Oil leaving the rod end of a lifting cylinder passes a sliding spool that throttles it, so that a load can't run away. We need the fixed guide for that spool, with the ports that it closes.

Heights are from the floor of the hole in an aluminium body.
- Hole: 7 mm bore, 6.8 mm in the lowest 0.5 mm, opening into an 8 mm thread at 17.5 mm. A union ends at 19.5 mm.
- Outlet: one 3 mm passage in the hole's side, centred at 6.5 mm.
- Spool: 4.985 mm diameter, hollow. Its lower rim rests at 7.5 mm and moves down to shut the ports.
- Its spring, 3.1 mm outside, stands on the floor.
- With the ports shut, a path must stay open that passes at least 0.75 l/min at 134 bar, the pump's share, but under 1.65 l/min at 210 bar, where the rod would reach 25 mm/s.
- Mineral oil from -20 °C.
- One per actuator, 3,000 a year.

The path that stays open is sized first. A 0.4 mm hole has 0.126 mm², and at 134 bar oil leaves at about 175 m/s, so with a flow factor of 0.64 it passes 0.84 l/min. At 210 bar that becomes 1.05. A 0.35 mm hole would pass only 0.64 l/min at 134 bar.

The hole lies at 3.55 mm, below the step at 5 mm that stops the spool. A groove inside keeps the spring off it and shortens it to 0.6 mm, so cold oil slows it less.

Two opposite 1.6 mm windows at 6.5 mm are clear of the resting spool and fully covered at the step. Being opposite, they don't push it sideways. A 6.2 mm waist outside joins windows and bleed hole to the passage, whichever way the sleeve is turned.

It is turned from 42CrMo4 and bonded in. The 5 mm bore gives the spool 0.015 mm of play. At 210 bar the 0.6 mm wall carries 21 × 5 / 1.2 = 88 MPa, and about three times that at a window's edge.

The model, in CadQuery:

```python
"""Head sleeve."""

import cadquery as cq

SADDLE_L = 39
FLOW_DEPTH, SLEEVE_D, SLEEVE_L, SLEEVE_STEP, WINDOW_D = 26, 6.97, 19, 5, 1.6
SPOOL_D = 5
SPOOL_BORE = 3.5
WINDOW_Z = FLOW_DEPTH - SADDLE_L / 2
HEAD_BLEED = 0.4
BLEED_GROOVE = (SPOOL_D, 3, 1.1)  # keeps the spring off the bleed hole, and the hole short for cold oil
BLEED_Z = BLEED_GROOVE[1] + BLEED_GROOVE[2] / 2
SLEEVE_WAIST = (6.2, BLEED_GROOVE[1], WINDOW_Z + 2 - BLEED_GROOVE[1])


def turn(*profile):
    """Revolves (diameter, z) points about z."""
    points = [(d / 2, z) for d, z in profile]
    return cq.Workplane("XZ").polyline(points).close().revolve(360, (0, 0), (0, 1))


def ring(d0, d1, z, width):
    return turn((d0, z), (d1, z), (d1, z + width), (d0, z + width))


def groove(sizes, surface):
    root, start, width = sizes
    return ring(min(root, surface), max(root, surface), start, width)


SLEEVE_FOOT = [(SLEEVE_D - 0.6, 0), (SLEEVE_D, 1)]

window = cq.Workplane("YZ", origin=(0, 0, WINDOW_Z)).circle(WINDOW_D / 2).extrude(SLEEVE_D / 2, both=True)
bleed = cq.Workplane("YZ", origin=(0, 0, BLEED_Z)).circle(HEAD_BLEED / 2).extrude(SLEEVE_D / 2)

result = (
    turn((SPOOL_BORE, 0), *SLEEVE_FOOT, (SLEEVE_D, SLEEVE_L), (SPOOL_D, SLEEVE_L), (SPOOL_D, SLEEVE_STEP), (SPOOL_BORE, SLEEVE_STEP))
    .cut(groove(SLEEVE_WAIST, SLEEVE_D + 1))
    .cut(groove(BLEED_GROOVE, SPOOL_BORE - 1))
    .cut(window)
    .cut(bleed)
)
```
